Design one of the two posts that carry the mast of a laboratory robot.

It stands upright on the deck and holds a 5 mm shelf plate 500 mm above it. The plate has a 9 mm hole over the post's axis. The deck offers two M5 threads, 32 mm in front of and behind that axis. A cross rail, 30 mm square, meets the post's inner side directly under the plate and must be joined to it.

The post bears about 60 N of weight. A hard stop adds a bending moment of 20 N m at the deck, fore and aft. Users will want to fix other things to it later, at heights that nobody knows yet. Ten a year.

Later fixings at unknown heights decide this one: a slotted profile takes a nut anywhere along any side. I choose the 30 mm size in 6063-T6, sawn to 500 mm. Bought corner brackets have their screw 17 mm from the corner, so on a 30 mm post they land at 15 + 17 = 32 mm, just on the deck's threads. The same bracket joins the cross rail from below.

For the bending I count only the slot lips of the front and rear faces, which give about 17,000 mm⁴. At 20 N m the stress stays below 20 MPa.

The core hole is 6.8 mm, the tap drill for M8, so the top end is tapped without drilling. The thread is 18 mm deep, and an M8 x 20 screw through the 5 mm shelf enters by 15 mm. The foot needs no machining beyond a square cut.

The model, in CadQuery:

```python
"""Mast leg."""

import cadquery as cq

SIZE = 30
MOUTH, LIP, GROOVE, WEB, FLOOR, CORE_HOLE = 4.1, 2.1, 8.25, 9.85, 6, 6.8  # half mouth, lip, half groove, web's start, groove's floor, core hole
LEG_LENGTH = 500
THREAD = 8
THREAD_DEPTH = 18


def profile_outline():
    """Corners of a square profile with a slot in each side."""
    h = SIZE / 2
    half = [(h - 1, h), (MOUTH, h), (MOUTH, h - LIP), (GROOVE, h - LIP), (GROOVE, WEB), (GROOVE - WEB + FLOOR, FLOOR)]
    side = half + [(-x, y) for x, y in half[::-1]]
    return [p for turn in (lambda x, y: (x, y), lambda x, y: (-y, x), lambda x, y: (-x, -y), lambda x, y: (y, -x)) for p in (turn(*q) for q in side)]


result = (
    cq.Workplane("XY")
    .polyline(profile_outline())
    .close()
    .extrude(LEG_LENGTH)
    .faces(">Z")
    .workplane(origin=(0, 0, 0))
    .hole(CORE_HOLE)
    .faces(">Z")
    .workplane(origin=(0, 0, 0))
    .hole(THREAD, THREAD_DEPTH)
)
```
